Behind a generator's socket panel, live 120 V terminals reach 41 mm back and must be shut in. Seen from behind, x right and y up, the panel's plate spans x −240 to 122 and y 198 to 382, its lower right corner cut from (122, 259) to (58, 198). Screws pass through at (30, 203), (−90, 203), (−205, 203), (85, 377), (−55, 377) and (−190, 377). The cover also carries three control modules, 18 mm thick and 45 g each, on M4 screws at (−10, 263), (−80, 353) and (55, 288). Cables enter through 13 mm grommets, made for a 2 mm wall, at (−165, 235) and (92, 278). The module at (−80, 353) senses the surrounding air, and breakers at x −129 and −195, y 338 give off heat. A fault must not set it alight. We need 50,000 yearly.

PP V0 insulates and is flame-retardant, and one injection moulding gives the box, its flange and all openings.

The flange follows the plate's outline, 2 mm thick, with 4 mm holes for the shared screws. The box stands inside those screws, so their heads have room. It is 52 mm deep outside and 50 mm inside, which leaves 9 mm behind the longest terminals. Its walls are 2 mm throughout, as the grommets need, and slope 2° so that it leaves the mould.

The modules hang on the back wall from 4.5 mm holes. There they reach forward to 32 mm behind the plate.

Four slots, 2.5 x 30 mm, open the back wall beside the air-sensing module and partly behind the nearer breaker. They let air in to the module and the breakers' heat out, and are too narrow for a finger.

CAD program (CadQuery, mm):

```python
"""Rear cover. Shuts in the live parts.

It is built as seen from behind, with z = 0 on the plate's back. The first four lists have x as seen from the front, so the code turns its sign.
"""

from math import radians, tan
import cadquery as cq

PLATE_SCREWS = [(-30, 203), (90, 203), (205, 203), (-85, 377), (55, 377), (190, 377)]
WINDOW = [(-115, 262, 12), (-56, 206, 12), (225, 206, 12), (238, 219, 12), (238, 346, 12), (210, 374, 12), (-115, 374, 18)]
PLATE_PLAN = [(-122, 259, 8), (-58, 198, 8), (228, 198, 8), (240, 210, 8), (240, 352, 8), (210, 382, 8), (-122, 382, 20)]
MODULES = [(10, 240), (80, 330), (-55, 265)]
GROMMET = 13


def outline(points):
    """The face inside a list of corners (x, y, radius), seen from the rear."""
    spots = [(-x, y) for x, y, r in points][::-1]
    sketch = cq.Sketch().polygon(spots + spots[:1])
    for x, y, r in points:
        sketch = sketch.vertices(cq.selectors.NearestToPointSelector((-x, y, 0))).fillet(r).reset()
    return sketch


REAR_DEPTH, HARNESS, LEADS = 52, (-165, 235), (92, 278)
DRAFT, EDGE, ROOT, SHEET = 2, 4, 1, 2


def rear_form(t):
    """The solid under the box's outer face (t = 0) or its inner face (t = the wall), standing on z = -t."""
    return (
        cq.Workplane("XY")
        .add(outline(WINDOW).wires().val())
        .toPending()
        .offset2D(-5 - t * tan(radians(45 - DRAFT / 2)))
        .extrude(REAR_DEPTH, taper=DRAFT)
        .faces(">Z")
        .edges()
        .fillet(EDGE - t)
        .translate((0, 0, -t))
    )


# the hollow, flared at its mouth
below = cq.Workplane("XY").box(900, 900, 18, centered=(True, True, False)).translate((0, 0, -20))
hollow = (
    rear_form(SHEET)
    .union(below)
    .edges(cq.selectors.BoxSelector((-300, 100, -SHEET - 0.1), (200, 400, -SHEET + 0.1)))
    .fillet(ROOT + SHEET)
)

vent = cq.Sketch().rect(2.5, 30).vertices().fillet(1).reset()

cover = (
    cq.Workplane("XY")
    .placeSketch(outline(PLATE_PLAN))
    .extrude(SHEET)
    .union(rear_form(0))
    .cut(hollow)
)

result = (
    cover.copyWorkplane(cq.Workplane("XY"))
    .pushPoints([(-x, y) for x, y in PLATE_SCREWS])
    .circle(4 / 2)
    .cutBlind(SHEET)
    .pushPoints([(-x, y + 23) for x, y in MODULES])
    .circle(4.5 / 2)
    .cutBlind(REAR_DEPTH)
    .pushPoints([HARNESS, LEADS])
    .circle(GROMMET / 2)
    .cutBlind(REAR_DEPTH)
    # let air to the CO module and the breakers' heat out
    .center(-MODULES[1][0] - 40, MODULES[1][1])
    .rarray(6, 1, 4, 1)
    .placeSketch(vent)
    .cutBlind(REAR_DEPTH)
)
```
